- Job: the round centrepiece on a robot vacuum's top. It frames two push keys and carries their circuit board.
- Datum: disc centre, deck top, mm.
- It stands in a 119.4 hole in the surrounding covers, whose top is 4.3 up. The whole robot may rise to 9 above the deck.
- The deck has 2.4 holes on radius 42, at 90°, 210° and 330°, and a 48 × 28 opening at the centre, in which the board lies.
- Keys: two half-rounds of radius 12, split along x, tops at 6. Each has a flange of radius 13.4 from 1.9 to 3.1 up, and the flanges lie 1.6 apart. The keys must not fall out or turn, and need 0.3 of upward play.
- Board: 46 × 26, top face 1.1 below the deck's top, with 2.4 holes at x ±19.
- Fingers press with about 2 N, and the top gets wiped.
- 60,000 a year.

The board hangs from this piece and the keys stand on its switches, so both take their height from one moulding. ABS suits a visible surface that is wiped and touched.

The disc is a shallow cap 7 high with a 2.5 top and a rim about 2 thick. Its radius of 59.3 leaves 0.4 to the covers. A 5 wide bevel leads up to the top, where twelve rings 0.45 deep close from a pitch of 3.4 to 2.5.

A dish leads the finger down to the keys. Their 24.5 bore ends in a ledge 3.4 above the deck, which traps the flanges with the 0.3 of play. Two ribs 1.2 thick stand in the gap between the flanges and stop the keys turning.

Three bosses reach the deck and two longer ones the board. All take 2.2 mm screws from below, so the top stays clean. The mould needs no slides.

The model, in FreeCAD:

```python
"""Disc. z counts from the floor under the robot; the deck's top lies at 71."""

import FreeCAD as App
import Part
from FreeCAD import Vector
from math import cos, radians, sin, tan

WALL, THIN = 2.5, 2  # the disc's top; its rim and the collar round the keys
DRAFT = 0.6  # draft of the screw holes, degrees
SMALL_BOSS = 4.6
SMALL_PILOT = 1.7
HEIGHT = 78
DECK_Z = 71
LID_Z = 75.3
DISC_R = 59.3
DISC_BEVEL = 5
RINGS, RING_FIRST, RING_PITCH, RING_CLOSING = 12, 20, 3.4, 0.044
RING_WIDTH, RING_DEPTH = 1.1, 0.45
KEY_R = 12
KEY_Z = 77
DISH_R = 15.5
KEY_FLANGE_Z = 74.4
KEY_BOARD_Z = 68.3
KEY_SCREW_X = 19
DISC_SCREW_R = 42
BOARD_T = 1.6


def polar(r, angle):
    return r * cos(radians(angle)), r * sin(radians(angle))


def pair(x, y):
    return [(x, y), (-x, y)]


def lean(height, angle=DRAFT):
    return height * tan(radians(angle))


DISC_SCREWS = [polar(DISC_SCREW_R, a) for a in (90, 210, 330)]


def panel(w, h, at, z):
    """Outline of a rectangle, centred on a point, at height z."""
    x, y = at
    corners = [(x - w / 2, y - h / 2), (x + w / 2, y - h / 2), (x + w / 2, y + h / 2), (x - w / 2, y + h / 2)]
    return Part.makePolygon([Vector(px, py, z) for px, py in corners + corners[:1]])


def turned(*points):
    """Revolves a section of (radius, z) corners about z."""
    outline = Part.makePolygon([Vector(r, 0, z) for r, z in points + points[:1]])
    return Part.Face(outline).revolve(Vector(0, 0, 0), Vector(0, 0, 1), 360)


def bosses(d, points, start, end, draft):
    """Round bosses that hang from start down to end; they narrow toward end by the draft."""
    height = start - end
    return [Part.makeCone(d / 2 - lean(height, draft), d / 2, height, Vector(x, y, end)) for x, y in points]


def pilots(d, points, mouth, end):
    """Cored holes for thread-forming screws, with a lead-in."""
    cone = 0.4
    hole = turned((0, mouth), (d / 2 + cone, mouth), (d / 2, mouth + cone), (d / 2 - lean(end - mouth), end), (0, end))
    return [hole.translated(Vector(x, y, 0)) for x, y in points]


bore, ceiling = KEY_R + 0.25, HEIGHT - WALL
part = turned((DISC_R + 0.05, DECK_Z), (DISC_R, LID_Z), (DISC_R - DISC_BEVEL, HEIGHT), (DISH_R, HEIGHT), (bore, KEY_Z - 0.4), (bore, KEY_FLANGE_Z), (bore + THIN, KEY_FLANGE_Z),
              (bore + THIN + 1, ceiling), (DISC_R - DISC_BEVEL - 0.6, ceiling), (DISC_R - THIN, LID_Z - 1.3), (DISC_R - THIN + 0.1, DECK_Z))

# Ring grooves, closer toward the edge
grooves = []
for k in range(RINGS):
    r = RING_FIRST + k * RING_PITCH - k * k * RING_CLOSING
    grooves.append(turned((r - RING_WIDTH / 2, HEIGHT), (r - 0.15, HEIGHT - RING_DEPTH), (r + 0.15, HEIGHT - RING_DEPTH), (r + RING_WIDTH / 2, HEIGHT)))
part = part.cut(grooves)

# Bosses to the deck and for the key board, and two ribs that keep the keys from turning
for points, foot in ((DISC_SCREWS, DECK_Z), (pair(KEY_SCREW_X, 0), KEY_BOARD_Z + BOARD_T)):
    part = part.fuse(bosses(SMALL_BOSS + 0.2, points, ceiling, foot, 1))
    part = part.cut(pilots(SMALL_PILOT, points, foot, ceiling + 0.9))
ribs = []
for at in pair(bore + 1.2, 0):
    slope = 2 * lean(1.8, 1)
    foot = panel(1.6 - slope, 1.2 - slope, at, KEY_FLANGE_Z - 1.8)
    ribs.append(Part.makeLoft([foot, panel(1.6, 1.2, at, KEY_FLANGE_Z)], True, True))
part = part.fuse(ribs)

result = part
Part.show(result)
```
